The satellite antenna of a spraying drone stands on a mast that folds for the van. Your part is the moving half of its hinge. Heights are from the hinge pin, mast upright.

The fixed half is a round post, 9 mm across. It ends 3 mm above the pin and has a slot 3.2 mm wide with its floor 4.5 mm below the pin. The pin is 2 mm, across the slot. The mast must fold 85° to either side in the slot's plane.

A locking collar with an M8 x 1.25 thread engages your part from 5.5 to 19 mm above the pin; below that it sleeves the post. A 4 mm mast rod stands in your part on the same axis. Antenna and mast weigh about 60 g, and landings reach 3 g. 400 a year, exposed to spray mist.

From 5.5 mm above the pin upward this is a threaded stud, and below that a flat tongue, so I turn it from 6061-T6 bar and mill the tongue afterwards.

The tongue is 3 mm thick in the 3.2 mm slot. Its end is turned to a ball of 4 mm radius about the pin, so it turns without touching the slot's floor, 0.5 mm further down. The pin hole is 2.1 mm, for free movement on the 2 mm pin.

The full diameter starts 5.5 mm above the pin. Beside the slot, the post's upper corner is √(4.2² + 3²) = 5.2 mm from the pin, so the shoulder swings past it with 0.3 mm to spare.

The M8 thread runs to 20 mm, 1 mm more than the collar needs, with a chamfer for starting it. The rod's bore is 4.1 mm and 10 mm deep, which leaves room for glue. The load is a fraction of a newton metre, and anodising deals with the mist.

The part in FreeCAD (millimetres):

```python
"""Mast knuckle. z runs up from the drone's deck; the hinge pin lies at z = 11."""

import math

import FreeCAD as App
import Part
from FreeCAD import Vector

GLUE_PLAY = 0.1
MAST_PIVOT_Z = 11
MAST_PIN = 2
TONGUE_T, MAST_THREAD, KNUCKLE_Z = 3, 8, (16.5, 31)
ROD_D = 4
ROD_Z = 21

r = MAST_THREAD / 2
rod_r = (ROD_D + GLUE_PLAY) / 2

# Half section, from the round foot up to the rod's socket
foot = Vector(0, 0, MAST_PIVOT_Z - r)
side = Vector(r, 0, MAST_PIVOT_Z)
middle = Vector(r * math.sqrt(0.5), 0, MAST_PIVOT_Z - r * math.sqrt(0.5))
arc = Part.Arc(foot, middle, side).toShape()
lines = Part.makePolygon([
    side,
    Vector(r, 0, KNUCKLE_Z[1] - 0.8),
    Vector(r - 0.8, 0, KNUCKLE_Z[1]),
    Vector(rod_r, 0, KNUCKLE_Z[1]),
    Vector(rod_r, 0, ROD_Z),
    Vector(0, 0, ROD_Z),
    foot,
])
profile = Part.Face(Part.Wire([arc] + lines.Edges))
knuckle = profile.revolve(Vector(0, 0, 0), Vector(0, 0, 1), 360)  # threaded M8

# Flatten both sides below the knuckle to leave the tongue
size = 3 * r
cheeks = [
    Part.makeBox(size, size, size, Vector(x, -size / 2, KNUCKLE_Z[0] - size))
    for x in (-TONGUE_T / 2 - size, TONGUE_T / 2)
]
pin = Part.makeCylinder((MAST_PIN + 0.1) / 2, MAST_THREAD, Vector(-r, 0, MAST_PIVOT_Z), Vector(1, 0, 0))

result = knuckle.cut(cheeks).cut(pin)
Part.show(result)
```
